This is the floor and lower rim of a folding insulated food box, 600 x 405 mm outside; we need 50,000 a year. Measured from the box's middle and the ground, two 25 mm long walls hinge 177.5 mm out and 55 up, and stand on the tray at 73. Each has 59 mm wide knuckles at ±227, reaching 15.5 below the axis, with 22 mm pins running inward to ±176, and a 39 mm middle knuckle whose 20 mm pins reach ±33. Two end walls hinge at ±272.5, 27 up, and stand at 31; their 24 mm knuckles and pins, flatted 6 mm from the axis, span 119 to 183 from the centreline. Folded, their lugs lie between the long walls' knuckles, 83.5 to 152.5 from the middle, and reach 176.5 from the centreline. The twelve pins share 35 kg of food at -20 to 85 °C. A 530 x 325 mm plate lies on the floor, each long side takes a 130 x 35 mm label, and the tray stacks on lids with 474 x 40 mm recesses, 5 deep, 135 out.

Twelve pins sharing 35 kg take about 29 N each, little enough for foam sockets. I mould the tray in one piece from 45 g/L expanded polypropylene, which stands 85 °C and lets snap lips strip from the tool.

The loaded tray hangs from the pins, so each long-wall socket opens sideways, toward the goods, under a roof that reaches 8 mm past the axis. A round crown of 22.5 mm radius leaves about 11 mm of foam over a 22 mm pin. The mouth is 18 mm wide, so the pin snaps in.

The seats' faces stand 328 mm apart and clear the plate by 1.5 mm a side; between them the rims thin to about 24 mm, to 22 mm behind the label panels and to 11 mm behind the middle knuckles' notches. The floor is 24 mm thick, but only 11.75 mm under the end walls' troughs. A bead stiffens each low end.

Side cores form the 152 x 44 mm label panels, and a collapsing core the sockets. Feet of 470 x 36 mm, 3 high, drop into the lid below.

CAD program (CadQuery, mm):

```python
"""Tray."""

import cadquery as cq
from math import hypot, radians, tan

LENGTH, WIDTH = 600, 405
THICK = 25  # long walls
END_THICK = 22.5
CORNER = 28
ROUND, EDGE, TIP = 3, 2, 1.5  # radii of pockets, of outer edges and knuckles, and of lead-ins
DRAFT = 1
SLOPE = 20  # flanks of feet and label panels
PLAY, ROOM, GAP = 0.5, 1, 1.5  # a side, but on the diameter in a socket: in a hinge, across the box and along it, where the mouldings' shrinkage scatters most
GN_L, GN_W = 530, 325  # the floor stays clear for a GN 1/1 cold plate (EN 631)
BAY = GN_W / 2 + GAP  # half the floor's width between the seats
FOOT, FLOOR = 3, 27  # heights of the underside and of the floor
SILL, RIM = 31, 73  # heights of the low ends and of the long rims
BASE_EDGE = 4
NOTCH_X, NOTCH_W, NOTCH_Z, NOTCH_R = 227, 62, 39, 10
SEAT_X = 166  # inner end of a hinge seat
LABEL_W, LABEL_H, LABEL_Z, LABEL_R, LABEL_DEPTH = 152, 44, 38.5, 5, 2
WALL_Y, WALL_Z = WIDTH / 2 - THICK, 55
WALL_FOOT = RIM - WALL_Z
SEAT_R, TAB = hypot(WALL_Y - BAY, WALL_FOOT), WALL_Z - NOTCH_Z - PLAY  # crown of a seat and end of a knuckle, from the axis
PIVOT_D, PIVOT_L = 22, 20  # the pin of each knuckle in a notch; it points to the middle, where the loaded tray hangs
ROOF = 8
SNAP = 2
MID_W, MID_X = 42, 49  # width of a middle knuckle's blind notch, and the ends of its seats, which the end walls' lugs pass on their way in
MID_D = 20
MID_L = 12
END_X, BOSS = LENGTH / 2 - END_THICK, 5
STUB_X = END_X - BOSS
STUB_D, STUB_L, STUB_MOUTH, STUB_FLAT = 24, 19, 16.5, STUB_X - GN_L / 2 - GAP
ROLL_L, HEEL = 44, 36  # a pin's knuckle and its gusset
ROLL_Y = BAY - ROOM - ROLL_L / 2
POST = STUB_X - NOTCH_X - NOTCH_W / 2  # length of the snap mouth, from the axis to the notch
STEP = 8.5  # thickness of an end wall's stepped edge
LIP_X = END_X + STEP
RECESS_L = 474
RECESS_W = 40
RECESS_Y = 135
SIDES = (-1, 1)


def lean(height, angle=DRAFT):
    return height * tan(radians(angle))


def pad(width, depth, height, corner=0, edge=0, draft=DRAFT):
    """A drafted block that stands on z = 0."""
    if corner:
        outline = cq.Sketch().rect(width, depth).vertices().fillet(corner)
        part = cq.Workplane().placeSketch(outline).extrude(height, taper=draft)
    else:
        part = cq.Workplane().rect(width, depth).extrude(height, taper=draft)
    if edge:
        part = part.faces(">Z").edges().fillet(edge)
    return part


def well(width, depth, height, corner=0, edge=0, draft=DRAFT):
    """A drafted pocket whose floor, of that width and depth, lies on z = 0."""
    grow = 2 * lean(height, draft)
    return (
        pad(width + grow, depth + grow, height, corner, edge, draft)
        .rotate((0, 0, 0), (1, 0, 0), 180)
        .translate((0, 0, height))
    )


def oval(length, width, height):
    """A long, low pad with round ends: a foot, or the recess that it stacks in."""
    return (
        cq.Workplane()
        .slot2D(length, width)
        .extrude(height, taper=SLOPE)
        .faces(">Z")
        .edges()
        .fillet(EDGE)
    )


def rod(diameter, length, edge):
    """A pin or knuckle along x, with rounded ends."""
    return (
        cq.Workplane()
        .cylinder(length, diameter / 2)
        .edges("%CIRCLE")
        .fillet(edge)
        .rotate((0, 0, 0), (0, 1, 0), 90)
    )


def roll(length):
    """The tray's bead between an end wall's two knuckles, along x. The flat, toward -z, faces the goods."""
    keep = cq.Workplane(origin=(0, 0, -STUB_FLAT)).box(2 * length, 2 * STUB_D, 2 * STUB_D, centered=(True, True, False))
    return rod(STUB_D, length, TIP).intersect(keep)


def socket(pin, mouth, length, edge=EDGE):
    """A snap socket along x. The outline of its mouth, toward +y, is narrower than the pin."""
    opening = cq.Workplane("YZ", origin=(-length / 2, 0, 0)).polyline(mouth).close().extrude(length)
    return rod(pin + PLAY, length, edge).union(opening)


def wall_socket(pin, length):
    """The socket for a long wall's pin, on both sides of a notch's flank. It opens toward the inside of the box, under a roof that hooks over the pin."""
    m, face = pin / 2 - SNAP, WALL_Y - BAY + PLAY
    lead_in = [(ROOF, -m), (face, -m - lean(face - ROOF, 2 * SLOPE))]
    return socket(pin, [(0, -m), *lead_in, (face, THICK), (ROOF - lean(THICK), THICK), (ROOF, m), (0, m)], 2 * (length + GAP))


def trough(length, roofed):
    """The hollow for an end wall's knuckle, with a ramp toward +y. Roofed, it is the pin's socket: the pin comes down through the notch,
    snaps in flat side down, and is too wide for the mouth once the wall stands."""
    low, r = -STUB_FLAT - PLAY, (STUB_D + PLAY) / 2
    top = [(POST, STUB_D), (POST, low + STUB_MOUTH), (0, low + STUB_MOUTH)] if roofed else [(-r - lean(STUB_D), STUB_D), (-r, 0)]
    return socket(STUB_D, [(0, low), (STUB_D, low), (POST + HEEL, 0), (POST + HEEL + lean(STUB_D), STUB_D), *top], length)


def crown(length):
    """A hinge seat's top, round about the long wall's axis."""
    return rod(2 * SEAT_R, length, EDGE).intersect(cq.Workplane().box(LENGTH, 2 * (WALL_Y - BAY), RIM))


def tray_outside():
    """The tray's drafted outer shape, widest at the top of the rims."""
    top = RIM + lean(THICK)
    return (
        pad(LENGTH, WIDTH, top - FOOT, CORNER, BASE_EDGE)
        .rotate((0, 0, 0), (1, 0, 0), 180)
        .translate((0, 0, top))
        .faces(">Z")
        .edges()
        .fillet(EDGE)
    )


# Floor and rims. The rims' tops slope like the walls' drafted edges, and are rounded about the wall axes.
wrap, r = WALL_Y - WALL_FOOT, WALL_FOOT - PLAY
section = [(0, 0), (WIDTH, 0), (WIDTH, RIM + lean(WIDTH - WALL_Y)), (wrap + lean(RIM - FLOOR), RIM - lean(r)), (wrap, FLOOR), (0, FLOOR)]
tray = (
    cq.Workplane("YZ", origin=(-LENGTH, 0, 0))
    .polyline(section)
    .close()
    .extrude(2 * LENGTH)
    .edges(cq.selectors.NearestToPointSelector((0, wrap, RIM)))
    .fillet(r)
    .mirror("XZ", union=True)
)
# Faces of the seats; at the corners the rims stay proud of them, as a rebate for the end walls
tray = tray.cut(cq.Workplane(origin=(0, 0, FLOOR)).box(2 * LIP_X, 2 * BAY, RIM, centered=(True, True, False)))
# Low ends
for s in SIDES:
    tray = tray.union(pad(2 * END_THICK, WIDTH, SILL - FLOOR).translate((s * LENGTH / 2, 0, FLOOR)))
tray = tray.intersect(tray_outside())
# The seats' crowns roof the sockets and shut the corners under the standing long walls
length = LIP_X - GAP - SEAT_X
for s in SIDES:
    for t in SIDES:
        tray = tray.union(crown(length).translate((s * (SEAT_X + length / 2), t * WALL_Y, WALL_Z)))
        tray = tray.union(crown(MID_X - MID_W / 2).translate((s * (MID_X + MID_W / 2) / 2, t * WALL_Y, WALL_Z)))
# Between the seats the rims are one wall thick
for s in SIDES:
    tray = tray.cut(
        well(SEAT_X - MID_X - 2 * ROOM, 2 * WALL_Y, RIM, corner=2 * ROUND).translate((s * (SEAT_X + MID_X) / 2, 0, FLOOR))
    )
# Hinge notches
for s in SIDES:
    tray = tray.cut(well(NOTCH_W, 2 * WIDTH, RIM, edge=NOTCH_R).translate((s * NOTCH_X, 0, NOTCH_Z)))
    tray = tray.cut(well(NOTCH_W, 2 * WALL_Y, RIM, edge=EDGE).translate((s * NOTCH_X, 0, NOTCH_Z)))
# Blind notches for the middle knuckles
tray = tray.cut(well(MID_W, 2 * (WALL_Y + ROOM) + MID_D, RIM, edge=EDGE).translate((0, 0, NOTCH_Z)))

# Front and rear; right and left for the end walls. The tray makes half a turn after each pass.
for half in range(2):
    for s in SIDES:
        # Trough and socket for a long wall's knuckle
        tray = tray.cut(rod(2 * (TAB + ROOM), NOTCH_W - PLAY, EDGE).translate((s * NOTCH_X, -WALL_Y, WALL_Z)))
        tray = tray.cut(wall_socket(PIVOT_D, PIVOT_L).translate((s * (NOTCH_X - NOTCH_W / 2), -WALL_Y, WALL_Z)))
        # Socket for a middle knuckle's pin
        tray = tray.cut(wall_socket(MID_D, MID_L).translate((s * MID_W / 2, -WALL_Y, WALL_Z)))
        # Trough and socket for an end wall's knuckle
        tray = tray.cut(
            trough(ROLL_L + 2 * ROOM, roofed=False)
            .rotate((0, 0, 0), (0, 0, 1), 90)
            .translate((STUB_X, s * ROLL_Y, FLOOR))
        )
        tray = tray.cut(
            trough(2 * (STUB_L + ROOM), roofed=True)
            .rotate((0, 0, 0), (0, 0, 1), 90)
            .translate((STUB_X, s * BAY, FLOOR))
        )
    # A bead stiffens the low end, and keeps the joint under the end wall covered when the loaded floor sags
    tray = tray.union(
        roll(2 * (ROLL_Y - ROOM) - ROLL_L)
        .rotate((0, 0, 0), (1, 0, 0), 90 + DRAFT)
        .rotate((0, 0, 0), (0, 0, 1), 90)
        .translate((STUB_X, 0, FLOOR))
    )
    # Label panel
    tray = tray.cut(
        well(LABEL_W, LABEL_H, 2 * LABEL_DEPTH, corner=LABEL_R, draft=SLOPE)
        .rotate((0, 0, 0), (1, 0, 0), 90 + DRAFT)
        .translate((0, lean(RIM - LABEL_Z) + LABEL_DEPTH - WIDTH / 2, LABEL_Z))
    )
    # Stacking foot
    tray = tray.union(
        oval(RECESS_L - 2 * EDGE, RECESS_W - 2 * EDGE, FOOT)
        .rotate((0, 0, 0), (1, 0, 0), 180)
        .translate((0, RECESS_Y, FOOT))
    )
    tray = tray.rotate((0, 0, 0), (0, 0, 1), 180)

result = tray
```
